A battery pack of 0.69 kg, 160 long, 64 wide and 30 high, lies in a walking robot on foam that holds it 2 mm above the floor plate. One strap near each end has to keep it from lifting and from sliding lengthways, also when the robot is carried on its side: 7 N in any direction. From the pack's end and centreline, the plate has M4 threads 41 mm in and 44 mm to each side. A socket on top of the pack starts 57 mm from the end, and the screws are driven from above. Two are needed a year.

For 7 N almost any sheet is strong enough, so easy folding decides: 2 mm 5052-H32, laser-cut and bent with 2 mm inside radius.

The strap is a hat, 30 mm wide, that crosses the pack between 26 and 56 mm from its end and so stops 1 mm short of the socket. Inside it is 32 mm high, which is the pack plus the squeezed foam, so the foam presses the pack up against the strap and it can't rattle. Each side has 0.3 mm of play.

A tongue 20 mm wide runs from the hat over the pack's end and turns down 14 mm. With one strap at each end, the two tongues stop the pack from sliding, and no separate end stops are needed.

The feet reach 18 mm out from the pack's sides. Their 4.5 mm holes lie clear of the hat, open to a driver from above.

The part in OpenSCAD (millimetres):

```openscad
// Battery strap.

$fn = 96;
eps = 0.01;

CLEAR_4 = 4.5;  // M4 clearance hole
PACK_W = 64;  // 7.4 V pack
PACK_H = 30;
PAD_SQUEEZED = 2;
THIN = 2;  // sheet and inside bend radius

// foot and its hole, from the pack's side
STRAP_W = 30;
STRAP_FOOT = 18;
STRAP_HOLE = 12;
STRAP_PLAY = 0.3;
STRAP_TAB = [20, 14];
STRAP_SET = 26;  // from the pack's end to the strap's edge, which puts the holes 41 in, over the plate's threads

// Half the width inside, the height inside, and the foot's hole and end.
y = PACK_W / 2 + STRAP_PLAY;
h = PAD_SQUEEZED + PACK_H;
hole = PACK_W / 2 + STRAP_HOLE;
span = PACK_W / 2 + STRAP_FOOT;
t = THIN;

// Points of a quarter bend about c, from angle a to angle b
function bend(c, r, a, b) =
    let (n = $fn / 4)
    [for (i = [0:n]) let (w = a + (b - a) * i / n) c + r * [cos(w), sin(w)]];

module half_hat() {
    top = [y - t, h - t];
    foot = [y + 2 * t, 2 * t];
    polygon(concat(
        [[0, h]],
        bend(top, t, 90, 0),
        bend(foot, 2 * t, 180, 270),
        [[span, 0], [span, t]],
        bend(foot, t, 270, 180),
        bend(top, 2 * t, 0, 90),
        [[0, h + t]]
    ));
}

module hat() {
    half_hat();
    mirror([1, 0]) half_hat();
}

module tab() {
    c = [-t, h - t];
    polygon(concat(
        [[-STRAP_SET - eps, h]],
        bend(c, t, 90, 0),
        [[0, h - STRAP_TAB[1]], [t, h - STRAP_TAB[1]]],
        bend(c, 2 * t, 0, 90),
        [[-STRAP_SET - eps, h + t]]
    ));
}

module strap() {
    difference() {
        union() {
            translate([-STRAP_SET - STRAP_W, 0, 0])
                rotate([90, 0, 90])
                    linear_extrude(STRAP_W) hat();
            rotate([90, 0, 0])
                linear_extrude(STRAP_TAB[0], center = true) tab();
        }
        for (side = [-1, 1])
            translate([-STRAP_SET - STRAP_W / 2, side * hole, -eps])
                cylinder(d = CLEAR_4, h = t + 2 * eps);
    }
}

strap();
```
